The input shaft for the pressing speed of a hand press. The user cranks one end, and the other drives a larger gear.

Datum: the axis of a vertical rack, which the shaft points at; positions are measured from it along the shaft.

- The rack's surface is at 10.9 mm and must not be touched.
- Inner bush: 12 mm bore, 13 to 31.
- Driven gear: module 1.5, 49 teeth, profile shift −0.4, face from 33 to 49, centre distance 45 mm.
- Outer bush: 16 mm bore, 66 to 86, pressed in after the shaft, which enters through its 22 mm seat.
- Crank socket: 100 to 121, six inward keys 3.3 mm wide.
- End play between the bushes: about 0.3 mm each way.
- Worst case: 150 N on a grip 185 mm off the axis, at about 227 along it. This gives 28 N·m and 3.6 kN at the teeth.
- Greased. 3,000 a year.

Centre distance and module leave eleven teeth for this shaft. So few would be undercut, so they get a shift of +0.4, which matches the gear's −0.4 and keeps the 45 mm. The tips are at 20.6 mm and pass the 22 mm seat.

The pinion is cut from the shaft. Its root is 13.95 mm, and the necks on both sides are 13.8 mm, so the hob can run out without marking them. Tooth load and hand together bend the root with about 52 N·m, or 195 MPa. Quenched and tempered 420 stainless yields at 600. The teeth are then hardened.

For end location, a step in front of the inner bush and a 19 mm collar before the outer one each leave 0.3 mm. No ring or nut is needed. The shaft ends at 13 mm, 2 mm short of the rack. Six flutes for the crank are milled in the 16 mm end and stop just outside the bush.

CAD program (FreeCAD, mm):

```python
"""Slow shaft. A shoulder and a collar locate it between its bushes."""

from math import acos, cos, degrees, pi, radians, sin, tan
import FreeCAD as App
import Part
from FreeCAD import Vector

HALF_SPAN = 84
SLOW_PINION = (1.5, 11, 0.4, 20.6)
BACKLASH = 0.12
SHAFT_BUSH_BORE, SHAFT_BUSH_LENGTH = 16, 18
INNER_BUSH_BORE, INNER_BUSH_LENGTH, INNER_BUSH_THICK = 12, 16, 2  # passes freely through the outer seat
PLAY = 0.07
END_PLAY = 0.3
INNER_X = 29
OUTER_X = HALF_SPAN - SHAFT_BUSH_LENGTH
GEAR_X = 33
GEAR_W = 16
NECK_D, NECK_R, THRUST_D, THRUST_L = 13.8, 1.5, 19, 2  # the slow shaft's run-out for the hob, and its thrust collar
FLUTES, FLUTE_W, FLUTE_ROOT, FLUTE_R, FLUTE_X, SHAFT_END, CENTRE_DEPTH = 6, 3.5, 12.4, 12.5, 94, 121, 3  # flutes for the crank


def polar(r, angle):
    return Vector(r * cos(radians(angle)), r * sin(radians(angle)), 0)


def half_tooth(gear, r):
    """Half the angle that a 20 degree involute tooth takes up at radius r."""
    m, z, shift, _ = gear
    pressure = radians(20)
    roll = acos(min(m * z / 2 * cos(pressure) / r, 1))
    return degrees((pi / 2 + 2 * shift * tan(pressure) - BACKLASH / m) / z + tan(pressure) - pressure - tan(roll) + roll)


def root_d(gear):
    m, z, shift, _ = gear
    return m * (z + 2 * shift - 2.5)


def spline(points):
    curve = Part.BSplineCurve()
    curve.interpolate(points)
    return curve.toShape()


def toothed(gear):
    """Outline of a spur gear with a tooth on +x."""
    m, z, _, outside = gear
    root, tip = root_d(gear) / 2, outside / 2
    start = max(m * z / 2 * cos(radians(20)), root + 0.2 * m)
    radii = [start + (tip - start) * k / 4 for k in range(5)]
    foot = half_tooth(gear, start) + degrees(0.15 * m / root)
    outline = []
    for k in range(z):
        middle = 360 * k / z
        rising = [polar(r, middle - half_tooth(gear, r)) for r in radii]
        falling = [polar(r, middle + half_tooth(gear, r)) for r in reversed(radii)]
        outline += [
            Part.LineSegment(polar(root, middle - foot), rising[0]).toShape(),
            spline(rising),
            Part.Arc(rising[-1], polar(tip, middle), falling[0]).toShape(),
            spline(falling),
            Part.LineSegment(falling[-1], polar(root, middle + foot)).toShape(),
            Part.Arc(polar(root, middle + foot), polar(root, middle + 180 / z), polar(root, middle + 360 / z - foot)).toShape(),
        ]
    return Part.Wire(outline)


def stepped(steps, end):
    """A shaft along z from its (start, diameter) steps, with both ends chamfered."""
    stops = [z for z, _ in steps[1:]] + [end]
    profile = [Vector(0, 0, steps[0][0])]
    for (start, d), stop in zip(steps, stops):
        profile += [Vector(-d / 2, 0, start), Vector(-d / 2, 0, stop)]
    profile += [Vector(0, 0, end), profile[0]]
    shaft = Part.Face(Part.makePolygon(profile)).revolve(Vector(0, 0, 0), Vector(0, 0, 1), 360)
    rims = [
        edge
        for edge in shaft.Edges
        if isinstance(edge.Curve, Part.Circle)
        and min(abs(edge.Curve.Center.z - steps[0][0]), abs(edge.Curve.Center.z - end)) < 0.01
    ]
    return shaft.makeChamfer(1, rims)


def cut_teeth(gear, start, end):
    """The gaps that the hob takes out between two places along z."""
    teeth = Part.Face(toothed((*gear[:3], gear[3] + 0.1))).extrude(Vector(0, 0, end - start))
    return Part.makeCylinder(gear[3] / 2 + 1, end - start).cut(teeth).translated(Vector(0, 0, start))


OUTER_END = (OUTER_X - END_PLAY, SHAFT_BUSH_BORE - PLAY)
SLOW_STEPS = [(INNER_X - INNER_BUSH_LENGTH, INNER_BUSH_BORE - PLAY), (INNER_X + INNER_BUSH_THICK + END_PLAY, NECK_D), (GEAR_X - 0.5, SLOW_PINION[3]),
              (GEAR_X + GEAR_W + 0.5, NECK_D), (OUTER_END[0] - THRUST_L, THRUST_D), OUTER_END]


def fluted(steps):
    """A gear shaft's blank, with its centre hole and the flutes for the crank, which run out with the cutter's radius."""
    shaft = stepped(steps, SHAFT_END)
    x, near, far, top = -FLUTE_W / 2, FLUTE_ROOT / 2, FLUTE_ROOT / 2 + 2 * FLUTE_R, SHAFT_END + 1
    run_out = Part.Arc(Vector(x, near, FLUTE_X), Vector(x, near + FLUTE_R, FLUTE_X - FLUTE_R), Vector(x, far, FLUTE_X))
    sides = Part.makePolygon([Vector(x, far, FLUTE_X), Vector(x, far, top), Vector(x, near, top), Vector(x, near, FLUTE_X)])
    flute = Part.Face(Part.Wire([run_out.toShape()] + sides.Edges)).extrude(Vector(FLUTE_W, 0, 0))
    for k in range(FLUTES):
        shaft = shaft.cut(flute.rotated(Vector(0, 0, 0), Vector(0, 0, 1), 360 * k / FLUTES))
    centre = Part.makeCone(0, CENTRE_DEPTH * tan(radians(30)), CENTRE_DEPTH, Vector(0, 0, SHAFT_END - CENTRE_DEPTH))
    return shaft.cut(centre)


shaft = fluted(SLOW_STEPS)
neck = [
    edge
    for edge in shaft.Edges
    if isinstance(edge.Curve, Part.Circle)
    and abs(2 * edge.Curve.Radius - NECK_D) < 0.01
    and edge.Curve.Center.z > GEAR_X
]
shaft = shaft.makeFillet(NECK_R, neck)
shaft = shaft.cut(cut_teeth(SLOW_PINION, SLOW_STEPS[2][0], SLOW_STEPS[3][0] + NECK_R))

result = shaft
Part.show(result)
```
